A cable reel measures its cable with a wheel held in a shuttle that is pushed along two rods by hand. The shuttle's main half exists. You design the plate that closes it, 100 a year.

Datum is the wheel's axis, x to the right and y up, on the plate's face toward the wheel. The rods are 12 mm, at (-15, 71) and (20, 52). The wheel's journal carries a 608 bearing, 22 x 7 mm, directly behind that face, and ends 0.6 mm past it. A 5 mm roller pin at (-4.4, 50.6) sticks 5 mm through the face. The main half bears on the face near the rods and has M4 threads at (2, 69) and (11, 62). A roof slopes from (1, 87) to (32, 59).

With 500 N in the cable the bearing carries 250 N. There is rain, grit and no regular greasing.

Acetal slides on steel rods without grease or bushes, and does not rust, so the plate is its own bearing. I mill it from 12 mm plate, faced down to 11 mm. The rods' bores and the bearing's seat are cut in one set-up, because their distance decides whether the shuttle runs freely.

The rod bores are 12.2 mm, which leaves play for grit and for the plastic's growth with heat. The 608 is pressed into a seat of 21.96 mm, 7.2 deep. At 250 N it presses with 250 / (22 x 7) = 1.6 MPa, little for acetal. Behind it a 16 mm eye clears the journal's end and keeps a ledge for the outer ring.

The roller pin gets a blind hole, 5.03 mm and 5.5 deep, so it slips in as the plate is closed. Two M4 heads are sunk 4.5 mm into the back, so nothing stands out to hit the end of the travel. The outline follows the roof's slope.

The model, in CadQuery:

```python
"""Shuttle cheek."""

from math import cos, pi, radians, sin
import cadquery as cq

CLEAR = {2: 2.4, 2.5: 2.9, 3: 3.4, 4: 4.5, 5: 5.5}
CAP_HEAD = {2: (3.8, 1.5), 2.5: (4.5, 2), 3: (5.5, 2.5), 4: (7, 3), 5: (8.5, 4)}  # ISO 4762: across, key
BEARING = {"608": (8, 22, 7), "6003": (17, 35, 10), "6804": (20, 32, 7), "684": (4, 9, 4), "6903": (17, 30, 7)}  # stainless, with two seals
TIGHT = 0.02
TETHER_D = 6.5
GUIDE_RODS, GUIDE_D = [(155, 471), (190, 452)], 12
SHUTTLE_CHEEK = 11
SHUTTLE_SCREWS = [(2, 69), (11, 62)]
SHUTTLE_SINK = 4.5
SHUTTLE_EYE = 16
COUNTER_AT = (170, 400)
COUNTER_TURN = 250
COUNTER_R = COUNTER_TURN / (2 * pi)
WHEEL_ROOT = round(COUNTER_R - TETHER_D / 2, 2)
ROLLER_D = 18
ROLLER_PIN = 5
ROLLER_ANGLE = 95
NIP = 1.2
ROLLER_REACH = WHEEL_ROOT + TETHER_D + ROLLER_D / 2 - NIP
ROLLER_AT = (ROLLER_REACH * cos(radians(ROLLER_ANGLE)), ROLLER_REACH * sin(radians(ROLLER_ANGLE)))


def dowelled(d, depth):
    """A blind reamed hole, which ends a little before its drilled one."""
    core = round(d - 0.2, 1) / 2
    return (
        cq.Workplane("XZ")
        .polyline([(0, 1), (d / 2, 1), (d / 2, -depth), (core, -depth), (core, -depth - 0.5), (0, -depth - 0.5 - 0.6 * core)])
        .close()
        .revolve(360, (0, 0, 0), (0, 1, 0))
    )


SHUTTLE_TOP = [(-27, 82, 10), (-2, 82, 8), (32, 56, 9)]
corners = [*SHUTTLE_TOP, (32, 40, 20), (19, -20, 18), (-19, -20, 18), (-27, 50, 20)]

_, outside, width = BEARING["608"]

half = cq.Workplane("XY").polyline([(x, y) for x, y, _ in corners]).close().extrude(-SHUTTLE_CHEEK)
for x, y, r in corners:
    half = half.edges(cq.selectors.NearestToPointSelector((x, y, -SHUTTLE_CHEEK / 2))).fillet(r)

half = (
    half.copyWorkplane(cq.Workplane("XY"))
    .pushPoints(SHUTTLE_SCREWS)
    .hole(CLEAR[4])
    .pushPoints([(x - COUNTER_AT[0], y - COUNTER_AT[1]) for x, y in GUIDE_RODS])
    .hole(GUIDE_D + 0.2)
    .pushPoints([(0, 0)])
    .cboreHole(SHUTTLE_EYE, outside - 2 * TIGHT, width + 0.2)
)

screw_heads = (
    cq.Workplane("XY", origin=(0, 0, -SHUTTLE_CHEEK))
    .pushPoints(SHUTTLE_SCREWS)
    .circle((CAP_HEAD[4][0] + 0.5) / 2)
    .extrude(SHUTTLE_SINK)
)
half = half.cut(screw_heads)
half = half.cut(dowelled(ROLLER_PIN + 0.03, 5.5).translate((*ROLLER_AT, 0)))

result = half
```
